This plate joins a server card's heat spreader and fins to its board. Sizes in mm; (x,y) from the board's front and gold edges, z from its top face.

- Spreader, 2.4 thick on 0.1 solder, top at z 6.5. T-shape: head (35,70) to (140,107), stem x 80.3–122.7 down to y 17.7, corners R5, lower edges R0.8, hole 14 at (93.7,90.8). Below it a block, 25x20 at (101.5,53.5), reaches down to z 2.6 over the processor.
- Fins on z 6.5: (59,62.5)–(153.5,84.8); (25.5,66.5)–(59,84.8); (25.5,84.8)–(145.5,111.1), open at (88.5,84.8)–(99,96.8) round the third spring screw.
- Clear a processor, 35 square at (101.5,53.5), and coils, 9x27 at (149.5,58), 3.8 high.
- Squeeze 1.5 pads by 0.2 on chips 1.2 high, out to x 161, y 46–70.
- Spring screws, shoulder 4, 43 N each: (73.8,27.3), (137.5,43), (93.7,90.8); 7 mm retaining clips underneath.
- M2 earth screws from the board: (32.5,102.5), (60.5,91.5), (126.5,92.5), (65,25.5).
- A stop 0.3 off the board at (118,23.5).
- 50,000 a year.

Feet, pockets and a stepped seat on one thin plate suit die casting, in aluminium A380, at this volume. The top is then milled flat for solder, the feet are faced and the holes drilled.

The underside lies at z 2.5, which leaves the pads 1.3 mm over the chips. With the top at 6.5 the plate is 4 mm thick. The spreader's seat is 2.5 mm deep and leaves a 1.5 mm floor. A 37 mm square window in that floor lets the spreader reach the processor.

The outline follows the fins, then widens to x 162 over the outer chips. A boss stays standing in the spreader's hole to carry the third spring.

Pockets 1.5 mm deep clear the screws' retaining clips and the coils. The coil pocket's corners are R0.8, which clears a square-cornered 9x27 block by 0.1 mm; R2 corners would cut up to 0.4 mm into it. Five feet, 5 mm wide at the root, reach down to the board. Four are tapped M2; the fifth is faced 0.3 mm short as the stop. At (60.5,91.5) and (126.5,92.5) the metal ends at z 4.0, under the spreader's seat. Holes 5.3 mm deep, for M2x5 screws, would break through there, and solder could run into their threads. All four are therefore drilled flat-bottomed 3.4 mm deep, which leaves 0.6 mm under the seat, and tapped 2.8 mm. They take M2x4 screws, which reach 2.4 mm past the 1.57 mm board. The card's designer is asked for that length at all four feet, as an M2x5 would bottom. Draft is 3° outside and 8° in the pockets, so that the casting leaves its die.

The model, in FreeCAD:

```python
"""Sink base. With stock it is the casting, before its top and feet are faced and its holes cut."""

import math

import FreeCAD as App
import Part
from FreeCAD import Vector

CARD_H = 111.15
FEET_AT = [(32.5, 102.5), (60.5, 91.5), (126.5, 92.5), (65, 25.5)]
FOOT_M = 2
SHORT_FOOT_AT, SHORT_FOOT_GAP = (118, 23.5), 0.3  # next to the processor the board must follow the springs: this foot is only a stop
ALL_FEET_AT = [*FEET_AT, SHORT_FOOT_AT]
CPU_AT = (101.5, 53.5)
CPU_W = 35
COIL_X = 149.5
PHASE_Y = 58
BASE_Z, BASE_TOP, BASE_R, DRAFT, CORE_DRAFT = 2.5, 6.5, 1.5, 3, 8
FOOT_D, FOOT_R, FOOT_THREAD, FOOT_DRILL = 5, 0.8, 2.8, (1.6, 3.4)  # flat-bottomed, for M2x4: two of the holes end under the chamber's seat
FIN_T = 0.3
FIN_PITCH = 2
FIN_Y = 62.5
FIN_FRONT = 25.5
FIN_REAR = 153.5
FIN_NOTCH = 145.5
BASE_FRONT = 59
WELL_Y = FIN_Y + 11 * FIN_PITCH + FIN_T
BASE_OUTLINE = [(BASE_FRONT, 15.7), (126, 15.7), (126, 36.5), (162, 36.5), (162, 74), (FIN_REAR, 74), (FIN_REAR, WELL_Y), (FIN_NOTCH, WELL_Y),
                (FIN_NOTCH, CARD_H), (FIN_FRONT, CARD_H), (FIN_FRONT, FIN_Y + 2 * FIN_PITCH), (BASE_FRONT, FIN_Y + 2 * FIN_PITCH)]
CHAMBER_T, CHAMBER_R, CHAMBER_PLAY, CHAMBER_STEM, CHAMBER_Y = 2.4, 5, 0.2, (80.3, 122.7), 17.7
CHAMBER_HEAD = ((35, 70), (140, 107))
CHAMBER_HOLE_D = 14
SEAT_R = 0.8
SOLDER_GAP = 0.1
COIL_POCKET, RECESS_D, RECESS_DEPTH = (10, 28), 9, 1.5
SCREWS_AT = [(73.8, 27.3), (137.5, 43), (93.7, 90.8)]
GUIDE_D = 4.3


def rounded_wire(points, radius, z, offset=0):
    """A counter-clockwise outline with square corners, rounded and then offset outwards."""
    corners = [Vector(x, y, z) for x, y in points]
    arcs = []
    for before, corner, after in zip(corners[-1:] + corners[:-1], corners, corners[1:] + corners[:1]):
        a = (corner - before).normalize()
        b = (after - corner).normalize()
        center = corner + (b - a) * radius
        r = radius + offset * a.cross(b).z  # inner corners shrink as the outline grows
        arcs.append(Part.Arc(center - b * r, center + (a - b).normalize() * r, center + a * r))
    edges = []
    for arc, following in zip(arcs, arcs[1:] + arcs[:1]):
        edges += [arc.toShape(), Part.LineSegment(arc.EndPoint, following.StartPoint).toShape()]
    return Part.Wire(edges)


def drafted_prism(points, radius, z, height, taper, play=0):
    """A rounded outline drawn up or down from z; a positive taper narrows it."""
    inset = abs(height) * math.tan(math.radians(taper))
    return Part.makeLoft(
        [rounded_wire(points, radius, z, play), rounded_wire(points, radius, z + height, play - inset)], True, True
    )


def drafted_pin(at, radius, z, height, taper):
    """A circle drawn up or down from z; a positive taper narrows it."""
    inset = abs(height) * math.tan(math.radians(taper))
    return Part.makeCone(radius, radius - inset, abs(height), Vector(*at, z), Vector(0, 0, math.copysign(1, height)))


def rectangle(center, width, height):
    x, y = center
    return [(x - width / 2, y - height / 2), (x + width / 2, y - height / 2),
            (x + width / 2, y + height / 2), (x - width / 2, y + height / 2)]


def fillet_at(shape, z, radius):
    """Round all edges that lie at height z."""
    edges = [e for e in shape.Edges if abs(e.BoundBox.ZMin - z) < 0.01 and abs(e.BoundBox.ZMax - z) < 0.01]
    return shape.makeFillet(radius, edges)


def cylinders(points, diameter, height):
    return [Part.makeCylinder(diameter / 2, height, Vector(x, y, 0)) for x, y in points]


def chamber_outline():
    (x0, y0), (x1, y1) = CHAMBER_HEAD
    return [(CHAMBER_STEM[0], CHAMBER_Y), (CHAMBER_STEM[1], CHAMBER_Y), (CHAMBER_STEM[1], y0), (x1, y0), (x1, y1), (x0, y1), (x0, y0),
            (CHAMBER_STEM[0], y0)]


def chamber_seat(stock=0):
    """The room in the base for the vapour chamber, and a window that clears the whole processor; a boss stays for the third spring."""
    depth = CHAMBER_T + SOLDER_GAP
    floor = BASE_TOP - depth
    boss = drafted_pin(SCREWS_AT[2], CHAMBER_HOLE_D / 2 - CHAMBER_PLAY, floor, depth + stock, 5)
    window = drafted_prism(rectangle(CPU_AT, CPU_W + 2, CPU_W + 2), 2, floor, BASE_Z - floor, CORE_DRAFT)
    seat = drafted_prism(chamber_outline(), CHAMBER_R, floor, depth + stock, -5, CHAMBER_PLAY).cut(boss)
    return fillet_at(seat, floor, SEAT_R).fuse(window)


stock = 0

base = drafted_prism(BASE_OUTLINE, BASE_R, BASE_TOP + stock, BASE_Z - BASE_TOP - stock, DRAFT)
base = base.cut(chamber_seat(stock))

# room for the coils and the E-clips
coil_room = drafted_prism(
    rectangle((COIL_X, PHASE_Y), *COIL_POCKET), 0.8, BASE_Z, RECESS_DEPTH, CORE_DRAFT  # R2 would cut into the coils' corners
)
clip_rooms = [drafted_pin(at, RECESS_D / 2, BASE_Z, RECESS_DEPTH, CORE_DRAFT) for at in SCREWS_AT]
for room in [coil_room, *clip_rooms]:
    base = base.cut(fillet_at(room, BASE_Z + RECESS_DEPTH, 0.5))

# feet over the board's earth pads keep the sink from rocking
feet = [drafted_pin(at, FOOT_D / 2, BASE_Z, -BASE_Z - stock, DRAFT) for at in ALL_FEET_AT]
foot_roots = [Vector(x, y, BASE_Z) for x, y in ALL_FEET_AT]
base = base.multiFuse(feet).removeSplitter()
base = base.makeFillet(
    FOOT_R, [e for e in base.Edges if any((e.CenterOfMass - root).Length < 0.01 for root in foot_roots)]
)

if not stock:
    holes = [
        *cylinders(SCREWS_AT, GUIDE_D, BASE_TOP),
        *cylinders(FEET_AT, FOOT_M, FOOT_THREAD),
        *cylinders(FEET_AT, *FOOT_DRILL),
        *cylinders([SHORT_FOOT_AT], FOOT_D, SHORT_FOOT_GAP),
    ]
    for hole in holes:
        base = base.cut(hole)

result = base
Part.show(result)
```
